This part holds a worm and its motor against a 105 mm worm wheel and must swing slightly to follow wear. From the wheel's axis and the mounting plate's face, the worm (28 mm across, thread 24 mm long) lies along y at x −62, height 15, in two flanged 19 mm bearings whose flanges seat at y −24 and 41. The motor's face is at y 37, its axis at x −98.8, height 22, with four M3 on a 31 mm square and ±1 mm of belt adjustment. Shoulder screws, 5 × 3 mm with 9 mm heads, stand at (−46.5, 46), the pivot, and at (−56.3, −43) and (−114.5, 49.2). An M8 spring plunger pushes 31.5 N off the second one's head. Worm thrust at rated torque is 126 N either way. A switch, by two M3 at (−59, ±8.5), and a cable guide, by two M3 at (−67, −17.8) and (−57, −17.8), are screwed on at height 36. The joint is greased; 300 are needed a year.

Worm thrust tries to rack the two bearing walls, and any give shows as play at the wheel. So I tie the 4 mm walls together with a roof and a sole into a closed frame, milled in one piece from aluminium 6061-T6. Both 19 mm bores are reamed in one pass, so the bearings line up.

A closed frame needs a way in for the worm. The bay is 28.6 mm high, just enough for the 28 mm thread to enter from the wheel's side. The worm then drops 2.2 mm into an opening in the sole, onto its axis.

The feet are 2.9 mm thick under 3 mm shoulders, so they slide with 0.1 mm free; grease guards them against wear. The pivot hole is reamed to 5.02 mm. The other two are 6.2 mm, which allows 0.6 mm of swing each way. A boss holds the plunger, and slots at the motor give the belt's adjustment.

The part in build123d (millimetres):

```python
"""Worm carrier. The wheel's axis is x = y = 0; z = 0 is the far face of the mounting plate, so a height h above its near face is z = -12 - h."""

import math
from collections import namedtuple
from build123d import *

PLATE = 12  # thickness of the mounting plate
POCKET_R = 4.2
DEEP_R = 5.5
MODULE = 2
TEETH = 50
WHEEL_PD = MODULE * TEETH
WHEEL_W = -27
WORM_PD = 24
WORM_X = -(WHEEL_PD + WORM_PD) / 2
SMALL_OD = 19
CHEEK_T, CHEEK_HALF = 4, 12.5  # the near cheek clears the wheel at the carrier's full swing
CHEEK_Y, MOTOR_Y = -20, 37  # inner faces of the carrier's two cheeks
ROOF_FROM = -43.5
ROOF_TO = -48
PIVOT_D = 5
PIVOT_L = 3
FOOT_T, SWING = PIVOT_L - 0.1, 0.6  # the foot slides under the shoulder screws' heads, and this far each way round two of their shoulders
BAY_H = -PLATE - FOOT_T - ROOF_FROM  # roof and sole tie the cheeks into a closed frame against the worm's thrust; the worm goes in between them from the side
BAY_W = ROOF_FROM + BAY_H / 2
SOLE_OPENING = (17, 30)  # clears the worm's thread
BELT_PITCH = 2
BELT_TEETH = 68
MOTOR_TEETH, WORM_TEETH = 20, 40
MOTOR_S = 42.3
MOTOR_HOLES = 31
MOTOR_PILOT = 22
MOTOR_W = -34
TENSION = 2  # travel of the motor in its slots
SENSOR_X = -59
SENSOR_HOLES = 17
GUIDE_SCREW_Y = -17.8
R_MOTOR, R_WORM = (n * BELT_PITCH / (2 * math.pi) for n in (MOTOR_TEETH, WORM_TEETH))
BELT_FREE = BELT_PITCH * BELT_TEETH - math.pi * (R_MOTOR + R_WORM)
BELT_CENTRES = (BELT_FREE + math.sqrt(BELT_FREE**2 - 8 * (R_WORM - R_MOTOR) ** 2)) / 4
MOTOR_X = WORM_X - math.sqrt(BELT_CENTRES**2 - (MOTOR_W - WHEEL_W) ** 2)
PIVOT, HOLD_DOWNS = (-46.5, 46), [(-56.3, -43), (-114.5, 49.2)]
PIVOT_HEAD = (9, 4)
PLUNGER_D = 8
PLUNGER_OUT = 0.7
PLUNGER_AT = (HOLD_DOWNS[0][0] + PIVOT_HEAD[0] / 2 + PLUNGER_OUT, HOLD_DOWNS[0][1], -18)
PLUNGER_BOSS_L, PLUNGER_BOSS_HALF = 9, 7
MOTOR = Plane((MOTOR_X, MOTOR_Y, MOTOR_W), x_dir=(1, 0, 0), z_dir=(0, 1, 0)).location
UP = (0, 0, 1)
DOWN = (0, 0, -1)
EAST = (1, 0, 0)
NORTH = (0, 1, 0)
UNDER_Z = (Align.CENTER, Align.CENTER, Align.MAX)
PITCH = {2.5: 0.45, 3: 0.5, 4: 0.7, 5: 0.8, 6: 1, 8: 1.25}
CLEARANCE = {3: 3.4, 4: 4.5, 5: 5.5, 6: 6.6}
COUNTERBORE = {3: 6, 4: 8, 5: 9.5}
TIGHT, SLIP = -0.02, 0.02  # reamer sizes for pins and rings that are pressed in, or that slip in
SINK = 2.24  # head of an ISO 10642 screw, in diameters
Holes = namedtuple("Holes", "kind d face at depth head pitch", defaults=(0, None))


def at_z(z, points):
    return [(x, y, z) for x, y in points]


GUIDE_SCREWS = [(WORM_X + s * 5, GUIDE_SCREW_Y) for s in (-1, 1)]
CARRIER_HOLES = [
    Holes("ream through", PIVOT_D + SLIP, UP, at_z(-PLATE, [PIVOT]), FOOT_T),
    Holes("plain", PIVOT_D + 2 * SWING, UP, at_z(-PLATE, HOLD_DOWNS), FOOT_T + 0.3),
    Holes("tap", PLUNGER_D, EAST, [(PLUNGER_AT[0] + PLUNGER_BOSS_L, *PLUNGER_AT[1:])], PLUNGER_BOSS_L + 2 * PITCH[PLUNGER_D]),  # runs out into the foot
    Holes("tap through", 3, DOWN, [(SENSOR_X, s * SENSOR_HOLES / 2, ROOF_TO) for s in (-1, 1)], ROOF_FROM - ROOF_TO),
    Holes("tap through", 3, DOWN, at_z(ROOF_TO, GUIDE_SCREWS), ROOF_FROM - ROOF_TO + POCKET_R / 2),  # runs out in the bay's corner
    Holes("ream through", SMALL_OD + TIGHT / 2, NORTH, [(WORM_X, MOTOR_Y + CHEEK_T, WHEEL_W)], MOTOR_Y - CHEEK_Y + 2 * CHEEK_T)]


def drill(*patterns):
    """Cuts hole patterns into the piece that is being built; threads are drawn at their major diameter."""
    for holes in patterns:
        with Locations(*[Plane(p, z_dir=holes.face) for p in holes.at]):
            d = CLEARANCE[holes.d] if holes.kind in ("clear", "sink", "counterbore") else holes.d
            Cylinder(d / 2, holes.depth, align=UNDER_Z, mode=Mode.SUBTRACT)
            if holes.kind == "tap":
                Cylinder((d - PITCH[d]) / 2, holes.depth + 2 * PITCH[d], align=UNDER_Z, mode=Mode.SUBTRACT)
            if holes.kind == "ream":
                Cylinder(round(d) / 2 - 0.1, holes.depth + 0.6, align=UNDER_Z, mode=Mode.SUBTRACT)
            if holes.kind == "sink":
                Cone(d / 2, SINK * holes.d / 2, (SINK * holes.d - d) / 2, align=UNDER_Z, mode=Mode.SUBTRACT)
            if holes.kind == "counterbore":
                Cylinder(COUNTERBORE[holes.d] / 2, holes.head, align=UNDER_Z, mode=Mode.SUBTRACT)


def slab(sketch, z0, z1, mode=Mode.ADD):
    """Extrudes a sketch between two heights."""
    extrude(Pos(0, 0, z0) * sketch, z1 - z0, dir=UP, mode=mode)


def outline(*corners):
    """A face through corners (x, y) or (x, y, radius)."""
    with BuildSketch() as face:
        Polygon(*[c[:2] for c in corners], align=None)
        for x, y, r in (c for c in corners if len(c) > 2 and c[2] > 0):
            fillet(face.vertices().sort_by_distance((x, y, 0))[0], r)
    return face.sketch


MOTOR_SCREWS = [(a * MOTOR_HOLES / 2, b * MOTOR_HOLES / 2) for a in (-1, 1) for b in (-1, 1)]

left, right, far = WORM_X - CHEEK_HALF, WORM_X + CHEEK_HALF, MOTOR_X - MOTOR_S / 2
wall_out, cheek_out, foot = MOTOR_Y + CHEEK_T, CHEEK_Y - CHEEK_T, -PLATE - FOOT_T
with BuildPart() as carrier:
    slab(outline((far, MOTOR_Y), (right, MOTOR_Y), (right, wall_out), (far, wall_out)), ROOF_TO, -PLATE)
    slab(outline((far, MOTOR_Y), (left, MOTOR_Y), (left, wall_out), (far, wall_out)), MOTOR_W - 20, ROOF_TO)
    slab(outline((left, cheek_out), (right, cheek_out), (right, CHEEK_Y), (left, CHEEK_Y)), ROOF_TO, -PLATE)
    with BuildSketch(Plane.XY.offset(ROOF_TO)):
        with Locations((WORM_X, (CHEEK_Y + MOTOR_Y) / 2)):
            Rectangle(2 * CHEEK_HALF, MOTOR_Y - CHEEK_Y)
            with GridLocations(2 * CHEEK_HALF, 0, 2, 1):
                SlotOverall(MOTOR_Y - CHEEK_Y, 2 * DEEP_R, rotation=90, mode=Mode.SUBTRACT)
    extrude(amount=foot - ROOF_TO)
    with BuildSketch() as sole:
        add(outline((left, CHEEK_Y), (right, CHEEK_Y), (right, MOTOR_Y, DEEP_R), (right + 6, MOTOR_Y), (right, wall_out), (left, wall_out)))
        with Locations((left, MOTOR_Y - DEEP_R)):  # a relief leaves the motor's seat flat
            Circle(DEEP_R, mode=Mode.SUBTRACT)
        with Locations((WORM_X, 0)):
            RectangleRounded(*SOLE_OPENING, DEEP_R, mode=Mode.SUBTRACT)
    slab(sole.sketch, foot, -PLATE)
    with BuildSketch(Plane.YZ.offset(left)):  # the worm's bay
        with Locations(((CHEEK_Y + MOTOR_Y) / 2, BAY_W)):
            RectangleRounded(MOTOR_Y - CHEEK_Y, BAY_H, POCKET_R)
    extrude(amount=right - left, mode=Mode.SUBTRACT)
    boss = [(x, y) for x in (PLUNGER_AT[0], PLUNGER_AT[0] + PLUNGER_BOSS_L) for y in (PLUNGER_AT[1] - PLUNGER_BOSS_HALF, PLUNGER_AT[1] + PLUNGER_BOSS_HALF)]
    slab(outline((left, CHEEK_Y), (left, boss[0][1], 3), boss[2], boss[3], (right, CHEEK_Y, DEEP_R), (right, CHEEK_Y + CHEEK_T)), foot, -PLATE)
    slab(outline(boss[0], boss[2], boss[3], boss[1]), PLUNGER_AT[2] - PLUNGER_BOSS_HALF, foot)
    (x, y), toe = PIVOT, HOLD_DOWNS[1][1] + 4.8
    slab(outline((far, MOTOR_Y), (x + 6.5, MOTOR_Y, 3), (x + 6.5, y + 6, 3), (x - 5.5, y + 6, 3), (x - 5.5, wall_out, DEEP_R),
                 (far + 11, wall_out, DEEP_R), (far + 11, toe, 3), (far, toe, 3)), foot, -PLATE)
    with BuildSketch(Plane(MOTOR)):  # slots, to tension the belt
        SlotCenterToCenter(TENSION, MOTOR_PILOT + 0.2)
        with Locations(*MOTOR_SCREWS):
            SlotCenterToCenter(TENSION, CLEARANCE[3])
    extrude(amount=CHEEK_T, mode=Mode.SUBTRACT)
    drill(*CARRIER_HOLES)

result = carrier.part
```
